The cabin floor of a deep submersible floats on four rubber mounts, so that the spherical hull can shrink round it at depth. Each mount needs a firm, level seat on the curved shell.

Datum: the sphere's centre.
- Shell: steel, inside radius 993 mm; it may be welded before the sphere is closed, but not drilled.
- The seat's axis is upright, 500 mm from the sphere's vertical axis. Its top is level, 770 mm below the centre.
- Mount: 50 mm across, with an M10 stud 28 mm long pointing down.
- Load: the cabin's 420 kg at a 2 g lift, up to half of it on one mount, so 4 kN; 1 kN of that may act sideways.
- Damp cabin air, with bilge water at times.
- Eight a year.

At 500 mm from the axis the shell lies 858 mm below the centre, which leaves 88 mm for a post. A piece of 40 mm round S355 bar fills it.

The shell slopes there by asin(500 / 993) = 30 degrees, so the foot is sawn to that angle and sits flat enough for an even weld all round. The top is cut square.

Strength hardly matters: 4 kN on 1,257 mm² is 3 MPa, and 1 kN sideways over the full height adds about 14 MPa. Solid bar is chosen for the thread. An M10 hole, threaded 31 mm deep, takes the 28 mm stud with 3 mm to spare, and even the short side of the sloping foot leaves solid metal under it. A tube would need a welded plug to do the same.

The part in CadQuery (millimetres):

```python
"""Floor post. Stands on the shell, which rises toward +x.

The origin is the middle of the sawn foot, 858 below the sphere's centre and 500 from its vertical axis; z is up.
CREW_Z (the sphere's centre), FLOOR_Z and MOUNT_Z are heights over the soles of the boat's skids."""

import math
import cadquery as cq


def cos(angle):
    return math.cos(math.radians(angle))


def tan(angle):
    return math.tan(math.radians(angle))


PITCH = {3: 0.5, 4: 0.7, 5: 0.8, 6: 1, 8: 1.25, 10: 1.5, 12: 1.75, 16: 2, 20: 2.5, 24: 3}
T32 = 31.75


def tapped(d, at, depth):
    """A blind thread going down from at, with its tap drill three pitches deeper."""
    core, end = round(d - PITCH[d], 1) / 2, depth + 3 * PITCH[d]
    outline = [(0, 0), (d / 2, 0), (d / 2, depth), (core, depth), (core, end), (0, end + core / tan(59))]
    return (
        cq.Workplane("XZ", origin=at)
        .polyline([(r, -z) for r, z in outline])
        .close()
        .revolve(360, (0, 0), (0, 1))
    )


CREW_Z = 1460
CREW_R = 1025
CREW_WALL = T32
FLOOR_Z = 780
FLOOR_BEAM_X = 300
MOUNT_Y = 400
MOUNT_HEIGHT = 30
MOUNT_STUD = 28
FLOOR_POST_BAR = dict(type="round", d=40)
LIGHT_TUBE = dict(type="box", w=60, h=60, wall=8, r=10)
MOUNT_Z = FLOOR_Z - LIGHT_TUBE["h"] - MOUNT_HEIGHT
MOUNT_R = math.hypot(FLOOR_BEAM_X, MOUNT_Y)
BILGE_SLOPE = math.degrees(math.asin(MOUNT_R / (CREW_R - CREW_WALL)))
FLOOR_POST_LENGTH = MOUNT_Z - CREW_Z + (CREW_R - CREW_WALL - 0.35) * cos(BILGE_SLOPE)

d = FLOOR_POST_BAR["d"]
rise = d * tan(BILGE_SLOPE)

bar = cq.Workplane("XY", origin=(0, 0, -d / 2)).circle(d / 2).extrude(FLOOR_POST_LENGTH + d / 2)

# the waste below the sloping saw cut
waste = (
    cq.Workplane("XZ")
    .polyline([(-d, -rise), (d, -rise), (d, rise)])
    .close()
    .extrude(d, both=True)
)

result = bar.cut(waste).cut(tapped(10, (0, 0, FLOOR_POST_LENGTH), MOUNT_STUD + 3))
```
